Pupils plug building-brick parts into the sides of a classroom rover through this piece. One sits on each side wall, and the same piece must fit both.
- Wall: sheet 1.9 thick. From the mount's centre it has seven 8.3 mm holes at (−8, ±8), (0, ±8), (8, ±8) and (8, 0), joined in a row by necks 3 wide, and a 3.4 hole in the middle.
- A 3 × 8 wafer-head thread-forming screw comes through the middle hole from outside.
- Brick pins: 4.8 mm holes, 7.8 long, with a recess 6.2 wide and 0.8 deep at both ends for collar and lip.
- A hand may push a plugged-in part inward with 50 N.
- 40,000 a year.

The pins need 7.8 of length and the wall is only 1.9 thick, so I pass seven tubes through it from behind. They stand 2.5 proud outside and reach 3.4 behind the wall's inner face. Each is 7.8 across, which leaves 0.25 all round in the wall's holes. Webs through the necks tie neighbouring tubes together.

A base 24.4 square and 2 thick lies against the wall's inner face. An inward push tries to lift it off, and the middle screw holds it. The base's far corner lies over a hole in the wall, so the base tips about the sheet beside that hole, some 13.5 from the screw. With 50 N on a corner tube, the screw sees about 50 × (11.3 + 13.5) / 13.5 = 92 N, so its boss is 7 deep.

It is moulded in PC-ABS V0 and parted at the face on the wall. The pin holes are narrowest there and open by 0.6 degrees both ways, so neither half of the mould needs a slide. The hole pattern is symmetrical top to bottom, and one mould serves both sides.

The part in CadQuery (millimetres):

```python
"""Block mount. Stands on the wall's inner face, z outward."""

import math
import cadquery as cq

DRAFT = 1  # degrees, on mouldings where no other is given
PILOT_3 = 2.4
PILOT_DEPTH, PILOT_DRAFT, BOSS_D = 7, 0.6, 6
BLOCK_PITCH, BLOCK_HOLE, BLOCK_D, BLOCK_DEPTH, BLOCK_RECESS, BLOCK_STEP = 8, 4.8, 7.8, 7.8, 6.2, 0.8
MOUNT_PROUD = 4.4
MOUNT_HOLES = [(BLOCK_PITCH * i, BLOCK_PITCH * j) for i, j in ((-1, 1), (0, 1), (1, 1), (1, 0), (1, -1), (0, -1), (-1, -1))]
MOUNT_NECK = 3


def drafted(at, size, z0, z1, radius=0):
    """A rectangle about its middle at z0, narrowing toward z1."""
    outline = cq.Sketch().rect(*size)
    if radius:
        outline = outline.vertices().fillet(radius)
    plane = cq.Plane((*at, z0), (1, 0, 0), (0, 0, z1 - z0))
    return cq.Workplane(plane).placeSketch(outline).extrude(abs(z1 - z0), taper=DRAFT)


def pin(at, d, z0, z1, draft=DRAFT):
    """A boss or core pin of diameter d at z0, narrowing toward z1."""
    length = abs(z1 - z0)
    end_radius = d / 2 - length * math.tan(math.radians(draft))
    return cq.Workplane(obj=cq.Solid.makeCone(d / 2, end_radius, length, cq.Vector(*at, z0), cq.Vector(0, 0, z1 - z0)))


back = MOUNT_PROUD - BLOCK_DEPTH
mount = drafted((0, 0), (3 * BLOCK_PITCH + 0.4,) * 2, 0, -2, 4.1)
for at in MOUNT_HOLES:
    mount = mount.union(pin(at, BLOCK_D, 0, MOUNT_PROUD))
    mount = mount.union(pin(at, BLOCK_PITCH + 0.2, -2, back))
mount = mount.union(pin((0, 0), BOSS_D, -2, -PILOT_DEPTH))

# Webs from tube to tube
for a, b in zip(MOUNT_HOLES, MOUNT_HOLES[1:]):
    middle = ((a[0] + b[0]) / 2, (a[1] + b[1]) / 2)
    size = (3, MOUNT_NECK - 0.4) if a[1] == b[1] else (MOUNT_NECK - 0.4, 3)
    mount = mount.union(drafted(middle, size, 0, MOUNT_PROUD - 1))
    mount = mount.union(drafted(middle, size, -2, back))

# Pin holes, narrowest at the parting, with a recess at each end
for at in MOUNT_HOLES:
    for end in (MOUNT_PROUD, back):
        mount = mount.cut(pin(at, BLOCK_HOLE, 0, end, -PILOT_DRAFT))
    for ends in ((MOUNT_PROUD - BLOCK_STEP, MOUNT_PROUD), (back + BLOCK_STEP, back)):
        mount = mount.cut(pin(at, BLOCK_RECESS, *ends, -DRAFT))
mount = mount.cut(pin((0, 0), PILOT_3, 0, -PILOT_DEPTH, PILOT_DRAFT))

result = mount
```
